The back wall of a benchtop coater, 40 a year, comes off for service while hoses and cords stay connected.

Seen from behind, y runs right from the middle, z up from the bench, in mm.
- Side walls: outer faces at y ±356, edges rounded R3 toward the flanges that the panel lies on. M5 nuts at y ±340, z 82, 189, 296. Their top flanges reach in to y ±331.
- Base top z 25, deck underside z 353.
- A lined recess for exhaust, drain and liquid trap opens at y ±43, z 25 to 211.
- A connector plate lies against the panel's inner face, y 82 to 324, up to z 108. Its fittings fill y 96 to 302, up to z 94.
- A rating plate, 76 x 80, is taped on at y -280, z 97; an earth stud goes inside at y 230, z 190.

It bears its own weight and daily solvent wiping.

The panel must come away past connected hoses, and that decides its outline: both openings run out through the lower edge. Once unscrewed, it is drawn back and lifted off over hoses and cords. Closed openings would mean undoing every one.

It is 1.5 mm DC01, laser-cut, 706 x 328 mm. The sides end at y ±353, where the side walls' R3 edges turn flat, so it lies flat to its very edge. Six 5.5 holes take M5 screws. The recess opening is 86 wide, up to z 211. The connector opening spans y 90 to 316 up to z 100, which frees all fittings and still laps the plate by 8.

Between the screws the top edge spans 680 mm and would bow as plain sheet, so a 15 mm lip is folded inward under the deck. It is 650 long and stays 6 clear of the side walls' flanges. Powder coat protects the steel, masked at the earth stud.

The part in FreeCAD (millimetres):

```python
"""Rear panel. Inner face on z = 0; y is the height over the bench."""

import math

import FreeCAD as App
import Part
from FreeCAD import Vector

CLEAR = {2.5: 2.9, 3: 3.4, 4: 4.5, 5: 5.5, 6: 6.6, 8: 9}
HALF, WALL_Z0, WALL_Z1 = 356, 25, 353
WALL_MID = (WALL_Z0 + WALL_Z1) / 2
SHEET = 1.5
RELIEF = 4
SCREW_IN = 16  # outer face to the screws in the flanges
SCREW_LINE = HALF - SCREW_IN
SEAM_SCREWS = (-107, 0, 107)
REAR_HALF, REAR_LIP, REAR_LIP_HALF = 353, 15, 325
EXHAUST_Z = 168
PORT_HALF = 43
PORT_TOP = EXHAUST_Z + PORT_HALF
UTILITY_Y, UTILITY_W, UTILITY_TOP = 203, 226, 100


def drill(places, d, depth):
    """Holes that go in at each place, against its z axis."""
    return [Part.makeCylinder(d / 2, depth, Vector(*p), Vector(0, 0, -1)) for p in places]


def slab(x0, x1, y0, y1, z0, z1, radius=0):
    """A block between those faces, with its upright edges rounded."""
    block = Part.makeBox(x1 - x0, y1 - y0, z1 - z0, Vector(x0, y0, z0))
    if radius:
        upright = [e for e in block.Edges if e.BoundBox.ZLength > (z1 - z0) / 2]
        block = block.makeFillet(radius, upright)
    return block


def lip():
    """The top edge of the sheet, bent inwards with an inside radius of its thickness."""
    x = -REAR_LIP_HALF
    y0, z0 = WALL_Z1 - REAR_LIP, SHEET - REAR_LIP
    yc, zc = WALL_Z1 - 2 * SHEET, -SHEET  # centre of the bend
    outer, inner = 2 * SHEET, SHEET
    k = math.sqrt(0.5)

    a = Vector(x, WALL_Z1, z0)
    b = Vector(x, WALL_Z1, zc)
    c = Vector(x, yc, SHEET)
    d = Vector(x, y0, SHEET)
    e = Vector(x, y0, 0)
    f = Vector(x, yc, 0)
    g = Vector(x, WALL_Z1 - SHEET, zc)
    h = Vector(x, WALL_Z1 - SHEET, z0)
    section = Part.Wire([
        Part.LineSegment(a, b).toShape(),
        Part.Arc(b, Vector(x, yc + outer * k, zc + outer * k), c).toShape(),
        Part.LineSegment(c, d).toShape(),
        Part.LineSegment(d, e).toShape(),
        Part.LineSegment(e, f).toShape(),
        Part.Arc(f, Vector(x, yc + inner * k, zc + inner * k), g).toShape(),
        Part.LineSegment(g, h).toShape(),
        Part.LineSegment(h, a).toShape(),
    ])
    return Part.Face(section).extrude(Vector(2 * REAR_LIP_HALF, 0, 0))


panel = slab(-REAR_HALF, REAR_HALF, WALL_Z0, WALL_Z1, 0, SHEET, 2)
panel = panel.cut(slab(-REAR_LIP_HALF - SHEET, REAR_LIP_HALF + SHEET, WALL_Z1 - RELIEF, WALL_Z1, 0, SHEET))
panel = panel.fuse(lip()).removeSplitter()

cutters = drill([(s * SCREW_LINE, WALL_MID + z, SHEET) for s in (-1, 1) for z in SEAM_SCREWS], CLEAR[5], SHEET)
cutters.append(slab(-PORT_HALF, PORT_HALF, 0, PORT_TOP, 0, SHEET, 4))
cutters.append(slab(UTILITY_Y - UTILITY_W / 2, UTILITY_Y + UTILITY_W / 2, 0, UTILITY_TOP, 0, SHEET, 4))

result = panel.cut(cutters).removeSplitter()
Part.show(result)
```
